Please design the spring that carries a relay's moving contact and its 3 A. Datum is the armature's hinge edge, with y forward and z up.

- Carrier: plastic grips it from z -7.1 to -3.3, mid-plane at y 3.19, and must be able to anchor through it.
- Moving contact: 1.5 shank, heads 2.4 across, centred at y 1.74, z -18.60. Its axis is tilted 8° from horizontal, so that the spring there runs down and rearward. That is where the front fixed contact holds it, already pushed back 0.23 mm. With the armature pulled in, the rear fixed contact pushes it forward 0.25 mm from its free place.
- Flexible lead: strands 0.6 across, hooked through and soldered at y 3.94, z 2.65, where the surface leans 22° forward going up.
- Neighbours: the next pole is 4.4 away, with a 0.8 fin between.

Against either fixed contact, the moving one should press with 0.1 to 0.2 N, for at least 100,000 strokes. Four per relay makes 4,000,000 a year.

It must be spring and conductor at once, so I take phosphor bronze strip, 0.23 thick, stamped and bent. At 2.6 wide it leaves 0.5 to a fin between two poles.

From grip to contact 11.5 mm is free. The rate is 3 x 110,000 x 0.00264 / 11.5³ = 0.57 N/mm, so 0.23 mm gives 0.13 N and 0.25 mm gives 0.14 N. The stress at the grip is about 0.14 x 11.5 / 0.0229 = 70 MPa, low for this alloy.

The full section carries 5 A/mm². Beside the 1.5 anchor hole it is 12 A/mm², over a very short length.

A knee at z -8.3 slopes the free spring 6.7° down to the contact, and a bend at z 0.8 leans the tail forward. Both have 1.0 inside radius. The lead's hole is 1.0. The strip runs 1.7 past the contact's centre, and its four end corners have R0.6.

The model shows the spring free, not as the front fixed contact holds it. Stamped with a knee of 8°, it would give that contact no force at rest, and the rear one would bend it 0.23 + 0.25 = 0.48 mm, which gives 0.27 N and breaks the 0.2 N limit. The knee of 6.7° brings the free contact about 0.23 mm forward, and the front fixed contact presses it back to a slope of about 8°.

The model, in FreeCAD:

```python
"""Leaf."""

import FreeCAD as App
import Part
from FreeCAD import Vector
from math import cos, radians, sin, tan

BLADE_T = 0.5
NC_Y = 9.75
YOKE_TOP = 33.7
HINGE_Y = 5.3
CONTACT_Z = 15.2
FIXED_H = 0.7
MOVING_H = 0.8
RIVET_HOLE = 1.5
SWING = 2.6
ROCKER = App.Placement(Vector(0, HINGE_Y, YOKE_TOP), App.Rotation(Vector(1, 0, 0), SWING))
BAR_Z = -5.2
ANCHOR_D = 1.5
LEAF_W, LEAF_T, LEAF_R, LEAF_TIP, LEAF_CORNER = 2.6, 0.23, 1.0, 1.7, 0.6
KNEE_Z, KNEE_ANGLE, TAIL_Z, TAIL_L, TAIL_ANGLE = -8.3, 6.7, 0.8, 3.2, 22  # of the free leaf
HELD_ANGLE = 8  # from knee to contact, as the front fixed contact holds it
LEAD_HOLE, LEAD_AT = 1.0, 2.0  # the lead's strands pass through the tail


def along(angle):
    """Direction up the leaf where it leans by angle."""
    return Vector(0, sin(radians(angle)), cos(radians(angle)))


def across(angle):
    """Direction through the leaf's thickness where it leans by angle."""
    return Vector(0, cos(radians(angle)), -sin(radians(angle)))


CONTACT_Y = NC_Y - BLADE_T / 2 - FIXED_H - MOVING_H - LEAF_T / 2
HELD_AT = ROCKER.inverse().multVec(Vector(0, CONTACT_Y, CONTACT_Z))
LEAF_Y = HELD_AT.y + (KNEE_Z - HELD_AT.z) * tan(radians(HELD_ANGLE))
# the free contact lies as far from the knee as the held one, but further forward
CONTACT_AT = Vector(0, LEAF_Y, KNEE_Z) - along(KNEE_ANGLE) * (Vector(0, LEAF_Y, KNEE_Z) - HELD_AT).Length
LEAF_LINE = [
    CONTACT_AT - along(KNEE_ANGLE) * LEAF_TIP,
    Vector(0, LEAF_Y, KNEE_Z),
    Vector(0, LEAF_Y, TAIL_Z),
    Vector(0, LEAF_Y, TAIL_Z) + along(TAIL_ANGLE) * TAIL_L,
]
LEAD_SEAT = LEAF_LINE[2] + along(TAIL_ANGLE) * LEAD_AT

# centres of the two bends
BEND_R = LEAF_R + LEAF_T / 2
KNEE_C = LEAF_LINE[1] + Vector(0, -BEND_R, BEND_R * tan(radians(KNEE_ANGLE / 2)))
TAIL_C = LEAF_LINE[2] + Vector(0, BEND_R, -BEND_R * tan(radians(TAIL_ANGLE / 2)))


def side(d):
    """One long side of the profile, at distance d from the leaf's middle line."""
    start = LEAF_LINE[0] + across(KNEE_ANGLE) * d
    knee = [KNEE_C + across(a) * (BEND_R + d) for a in (KNEE_ANGLE, KNEE_ANGLE / 2, 0)]
    tail = [TAIL_C - across(a) * (BEND_R - d) for a in (0, TAIL_ANGLE / 2, TAIL_ANGLE)]
    end = LEAF_LINE[3] + across(TAIL_ANGLE) * d
    edges = [
        Part.LineSegment(start, knee[0]).toShape(),
        Part.Arc(*knee).toShape(),
        Part.LineSegment(knee[2], tail[0]).toShape(),
        Part.Arc(*tail).toShape(),
        Part.LineSegment(tail[2], end).toShape(),
    ]
    return start, edges, end


def hole(diameter, at, angle):
    """Cutter through the leaf, centred on its middle line."""
    axis = across(angle)
    return Part.makeCylinder(diameter / 2, 1, at - axis * 0.5, axis)


start_a, side_a, end_a = side(LEAF_T / 2)
start_b, side_b, end_b = side(-LEAF_T / 2)
top = Part.LineSegment(end_a, end_b).toShape()
bottom = Part.LineSegment(start_b, start_a).toShape()
profile = Part.Face(Part.Wire(side_a + [top] + side_b[::-1] + [bottom]))
profile.translate(Vector(-LEAF_W / 2, 0, 0))
leaf = profile.extrude(Vector(LEAF_W, 0, 0))

corners = [e for e in leaf.Edges if abs(e.Length - LEAF_T) < 1e-4]
leaf = leaf.makeFillet(LEAF_CORNER, corners)

leaf = leaf.cut(hole(RIVET_HOLE, CONTACT_AT, KNEE_ANGLE))
leaf = leaf.cut(hole(LEAD_HOLE, LEAD_SEAT, TAIL_ANGLE))
leaf = leaf.cut(hole(ANCHOR_D, Vector(0, LEAF_Y, BAR_Z), 0))  # the carrier's plastic runs through here

result = leaf
Part.show(result)
```
